An arm is needed that carries one open tray of a delivery robot from two slotted uprights, 110 mm apart, which take M5 slot nuts. Measured back from the uprights' rear face and down from the arm's top, the tray is screwed down with M4 at x ±52, 65 and 255 mm back, and a cover below with M3 on the middle line at 70 and 165 mm; a 3 mm shell lies on the uprights and may be opened only lower than 14 mm down. The cover leaves 73 mm of depth as far as 20 mm back and 25 mm from 42 mm back. The tray holds 10 kg centred 223 mm back while a guest leans on its edge with 150 N at 421 mm; 2,400 a year, indoors.

The lean governs. At the uprights the moment is 150 × 0.421 + 100 × 0.223 = 85 N m, so I want depth there and little of it under the dishes. A folded channel of 4 mm S235, 136 wide, gives both: its webs are 72 deep at the root and taper to 23 by 41 mm back, blended by a 12 mm radius.

At the taper's end the moment is 75 N m on about 1,140 mm³, or 66 MPa against a yield of 235. The arm runs on to 285 mm, past the last tray screws.

The webs' ends fold inward into ears, each with two M5 holes 22 and 63 down. The upper bolts see about 830 N each. The ears start 15 down, so the shell stays whole above them. A rounded relief over each ear lets it fold, and is the place to watch in a load test.

The top is tapped for tray and cover, and has two 60 mm holes. Laser, press brake and zinc plating need no special dies. The ears' M5 holes begin little more than 2 mm from the bend, which would pull them oval, so they are drilled after folding.

The model, in build123d:

```python
"""Tray bracket. A channel whose top is z = 0. The uprights' rear face is y = -175, and +y runs back from it. The two webs deepen toward the uprights, to which their ears bolt."""

from build123d import *

WALL = 3  # the shell on the uprights
CLEAR = {3: 3.4, 4: 4.5, 5: 5.5, 6: 6.6}  # clearance holes
COLUMN_Y = -222
BACK_DEPTH = 50
BACK_Y = COLUMN_Y + BACK_DEPTH
TRAY_HOLES = [(x, y) for x in (-52, 52) for y in (-110, 80)]
SUPPORT_WELLS = [(0, -105), (0, -10)]
SHEET, BEND = 4, 4  # brackets, and their inside radius
UPRIGHT_X = 55
UPRIGHT_REAR = BACK_Y - WALL
ARM_HALF, ARM_DEPTH, ARM_SLIM, ARM_END, ARM_BOLTS = 68, 72, (23, 18), 110, (-22, -63)  # tray bracket
ARM_HAUNCH, ARM_BLEND, ARM_EAR, ARM_RELIEF = (-156, -134), 12, 15, (6, 5.5)  # where its webs taper, and the radius there; the top of its ears; the relief above them: length, radius
FAR = 1500


def facing_back(x, y, z):
    """A place whose z axis points to the robot's rear."""
    return Location((x, y, z), (-90, 0, 0))


def folded(points, t, radius):
    """The section of a bent sheet along its middle line."""
    with BuildSketch() as section:
        with BuildLine():
            FilletPolyline(*points, radius=radius + t / 2)
        trace(line_width=t)
    return section.sketch.clean()


def holes(d, places, z0=-FAR, z1=FAR):
    return [Solid.make_cylinder(d / 2, z1 - z0, Plane((x, y, z0))) for x, y in places]


web, turn, (deep, slim), (relief, radius) = ARM_HALF - SHEET / 2, SHEET + BEND, ARM_HAUNCH, ARM_RELIEF
with BuildPart() as part:
    with BuildSketch(Plane.XZ.offset(-ARM_END)):
        add(folded([(-web, -ARM_DEPTH), (-web, -SHEET / 2), (web, -SHEET / 2), (web, -ARM_DEPTH)], SHEET, BEND))
    extrude(amount=ARM_END - UPRIGHT_REAR - turn)
    with BuildSketch(Plane.YZ) as side:
        Polygon((deep, -ARM_DEPTH), (ARM_END, -ARM_DEPTH), (ARM_END, -ARM_SLIM[1]), (slim, -ARM_SLIM[0]), align=None)
        fillet(side.vertices().sort_by_distance((slim, -ARM_SLIM[0], 0))[0], ARM_BLEND)
        with Locations((UPRIGHT_REAR + turn + relief, -ARM_EAR)):
            RectangleRounded(2 * ARM_EAR, 2 * ARM_EAR, radius, align=(Align.MAX, Align.MIN))
    extrude(amount=ARM_HALF, both=True, mode=Mode.SUBTRACT)
    with BuildSketch(Plane.XY.offset(-ARM_DEPTH)):
        for s in (-1, 1):
            add(folded([(s * web, UPRIGHT_REAR + turn + 1), (s * web, UPRIGHT_REAR + SHEET / 2), (s * (UPRIGHT_X - 10), UPRIGHT_REAR + SHEET / 2)], SHEET, BEND))
    extrude(amount=ARM_DEPTH - ARM_EAR, dir=(0, 0, 1))
    add(holes(4, TRAY_HOLES, -SHEET, 0) + holes(3, SUPPORT_WELLS, -SHEET, 0) + holes(60, [(0, -58), (0, 45)]), mode=Mode.SUBTRACT)
    with Locations(*[facing_back(s * UPRIGHT_X, UPRIGHT_REAR + SHEET, z) for s in (-1, 1) for z in ARM_BOLTS]):
        Hole(CLEAR[5] / 2, SHEET)

result = part.part
```
